- End wall of a pellet cutter's welded box, and the seat of its hinged door, which carries the knives. They must return to a 0.1 mm gap at the die.
- Datum: die axis y = 0, z = 0; x = 0 on the door's side.
- Box: 3 mm sheet, y ±225, z -260 to 287.
- Four stays hold it by M12 countersunk screws at y ±135, z ±130. The cutter weighs about 130 kg.
- Door screws M10 at (y, z) = (190, -155), (190, 195) and (-140, 0).
- The knives turn about y 68, tips at radius 100, 175 behind the face. The door's hinge axis is at y -190, 12 in front.
- The die, 180 across, is taken out this way.
- 120 a year.

The door's seat decides whether the knives come back to their gap, so this wall is S235 plate, laser-cut from 15 mm and welded to the box. Only then is the face milled, down to 12 mm, which removes the welding distortion.

The window is set by what passes through it. The die needs ±90. As the door opens, the knife tips swing out to about y 214, so the window runs from y -100 to 218 and z ±108. Its two far corners are rounded to 95 mm, which the knives' circle allows, and so leave more metal in the wall's corners.

At the far side only 7 mm would remain beside the window. The edge bulges out by 5 mm there and makes it 12.

The stay screws are countersunk, so that the door lies flat over them. The door's M10 threads use the plate's full thickness.

The part in CadQuery (millimetres):

```python
"""Cutter frame. The cutter box's end wall, faced after welding. The knives swing out through its window, and the die comes out the same way.
Here the die axis lies at y = 0, z = 510, and the face on the door's side at x = 2310."""

import cadquery as cq

CLEAR = {4: 4.5, 5: 5.5, 6: 6.6, 8: 9, 10: 11, 12: 13.5, 16: 17.5, 20: 22}


def both(half, centre=0):
    return (centre - half, centre + half)


def grid(us, vs):
    return [(u, v) for u in us for v in vs]


AXIS_Z = 510
BOX_X = (2090, 2310)
BOX_HALF = 225
BOX_Z = (250, 797)
CUTTER_FRAME_X = (2298, BOX_X[1])
STAYS = grid(both(135), both(130, AXIS_Z))
KNIFE_DOOR_SCREWS = [*grid((190,), (355, 705)), (-140, AXIS_Z)]


def cutter_frame_outline(span):
    (low, high), rear, (sill, head) = BOX_Z, BOX_HALF + 5, both(108, AXIS_Z)
    thickness = span[1] - span[0]
    bulge = [(BOX_HALF, AXIS_Z - 160), (rear, AXIS_Z - 150), (rear, AXIS_Z + 150), (BOX_HALF, AXIS_Z + 160)]
    return (
        cq.Workplane("YZ", origin=(span[0], 0, 0))
        .polyline([(-BOX_HALF, low), (BOX_HALF, low), *bulge, (BOX_HALF, high), (-BOX_HALF, high)])
        .close()
        .extrude(thickness)
        .moveTo(-100 + 20, sill)
        .lineTo(218 - 95, sill)
        .tangentArcPoint((95, 95))
        .lineTo(218, head - 95)
        .tangentArcPoint((-95, 95))
        .lineTo(-100 + 20, head)
        .tangentArcPoint((-20, -20))
        .lineTo(-100, sill + 20)
        .tangentArcPoint((20, -20))
        .close()
        .cutBlind(thickness)
    )


result = (
    cutter_frame_outline(CUTTER_FRAME_X)
    .copyWorkplane(cq.Workplane("YZ", origin=(CUTTER_FRAME_X[1], 0, 0)))
    .pushPoints(STAYS)
    .cskHole(CLEAR[12], 2 * 1.12 * 12, 90)
    .pushPoints(KNIFE_DOOR_SCREWS)
    .hole(10)
)
```
